Above a pool robot's pump lies a level barrel, 41.3 mm in radius and 72 long inside. This part rocks in it and chooses where the jet goes. Water comes from below, through a flat floor 28.5 under the axis. The top port spans 24° each side of upright and runs from 3.5 to 66.5 mm from the rear wall, less four 1.3 bars across it. The two side ducts open from 63° to 90° either side, from 1 to 49 mm from that wall.

In the middle position only the top port may be open; turned 42° either way, one side duct should take nearly all the flow. The end walls are 2.6 thick with 8.4 mm bearing holes on the axis. A gear ahead of the front wall turns the part: its 8.06 bore lies 16.4 to 24 mm beyond the wall's inner face, with a flat 3.03 from the axis, and a small screw holds it on. Torque is 0.5 N m with peaks of 1 N m, water pressure 3 kPa. One per robot, 100,000 a year.

A full drum would need a port for each outlet. Half a drum does it with one window and two edges. In the middle the window faces the top port and the skirts cover both side ducts. At 42° one edge stands at 48° from upright, well past the duct's upper limit of 63°. A window as wide as the top port, 24° each side of its middle, would then overlap that port by 6° and the other duct by 3°. That would leave about 250 and 100 mm² open beside the chosen duct's 930, over a quarter of the whole. So the window has only 18° each side, which makes it 25 mm wide instead of 33. At 42° it spans 24° to 60° and faces bare wall, and only the running gap leaks; the price is a top jet with a window a quarter narrower.

The drum is 40.5 in radius and 70.2 long, so it clears the barrel by 0.8 round its curve and by 0.9 at each end, and grit can pass. At full turn that gap still feeds the two closed ports. Along their long edges, some 210 mm in all, it leaves about 170 mm² open beside the chosen duct's 930, or 15 % of the whole, and a little more creeps round the ends. In the middle, where only the top port may be open, it leaves about 150 mm² open to the side ducts beside the window's 1450, a tenth of the whole. A closer drum would leak less but could rub or catch grit, so the lead engineer must choose between that risk and a duct that gets rather less than nearly all the flow, with side ducts that never quite shut in the middle. At full turn the 0.6° taper of the end walls leaves 0.6 at the ends, and the lower skirt passes 1.4 over the floor. Walls are 2.4, with thickened, rounded lips inside the window to guide the flow.

Stubs of 8 turn in the wet 8.4 holes, so I choose acetal, which runs without grease and hardly swells. The front stub goes on through the wall to the gear, with a flat 3 from the axis and a pilot for a 2.9 screw. It is injection moulded and parted at the axis, with side cores for the stub holes.

The part in CadQuery (millimetres):

```python
"""Diverter, in its middle position. About its axis, which lies along y; z is up. The barrel's end walls have their inner faces at y = -94 (rear) and -22 (front)."""

import math
import cadquery as cq

FINE_DRAFT = 0.6  # ribs, bores and teeth
SMALL_PILOT = 2.3
ACTUATOR_AT = (0, -8)
BARREL_R = 41.3
BARREL_Y = (-94, -22)
SWING = 42  # the travel each way
PORT = 24  # half the angle of the top port
PORT_Y = (-90.5, -27.5)
BEVEL_MODULE = 1.5
BEVEL_PINION = 12


def block(x0, x1, y0, y1, z0, z1):
    return cq.Workplane("XY", origin=(x0, y0, z0)).box(x1 - x0, y1 - y0, z1 - z0, centered=False)


def rod(y0, y1, d):
    """A cylinder along the axis, from y0 forward to y1."""
    return cq.Workplane("XZ", origin=(0, y1, 0)).circle(d / 2).extrude(y1 - y0)


BEVEL_BACK = ACTUATOR_AT[1] + BEVEL_MODULE * BEVEL_PINION / 2 + 3.4  # y of the wheel's back

r, (back, front) = BARREL_R - 0.8, BARREL_Y
window = r * math.sin(math.radians(SWING - PORT))  # at full turn its edge only just reaches the top port's


def arch(inset, z0):
    """A half drum with drafted ends, moved inward by inset."""
    ends = (
        cq.Workplane("XY", origin=(0, (back + front) / 2, z0))
        .rect(120 - 2 * inset, front - back - 1.8 - 2 * inset)
        .extrude(50 - z0, taper=FINE_DRAFT)
    )
    return rod(-110, -10, 2 * (r - inset)).intersect(ends)


# A half drum; the lips of its window are rounded inside, like a nozzle
lips = (
    block(window, 30, -110, -10, 33, 45)
    .edges("|Y and <X and <Z")
    .fillet(2.5)
    .mirror("YZ", union=True)
)
diverter = arch(0, 0).cut(arch(2.4, -1).cut(lips))

# Stubs
diverter = diverter.union(rod(back - 3.5, back + 3.4, 8)).union(rod(front - 3.4, BEVEL_BACK - 2.4, 8))

# Its window, the flat for the wheel and the holes in the stubs
mouth, end = BEVEL_BACK - 2.4, front - 1.4
pilot = (
    cq.Workplane("XY")
    .polyline([
        (0, mouth + 1),
        (SMALL_PILOT / 2 + 0.5, mouth + 1),
        (SMALL_PILOT / 2 + 0.5, mouth),
        (SMALL_PILOT / 2, mouth - 0.6),
        (SMALL_PILOT / 2 - (mouth - end) * math.tan(math.radians(0.55)), end),
        (0, end),
    ])
    .close()
    .revolve(360, (0, 0, 0), (0, 1, 0))
)
diverter = (
    diverter
    .cut(block(-window, window, *PORT_Y, 30, 45))
    .cut(block(-5, 5, BEVEL_BACK - 10.4, 20, 3, 6))
    .cut(rod(back - 4, back + 1.4, 3.6))
    .cut(pilot)
)

result = diverter
```
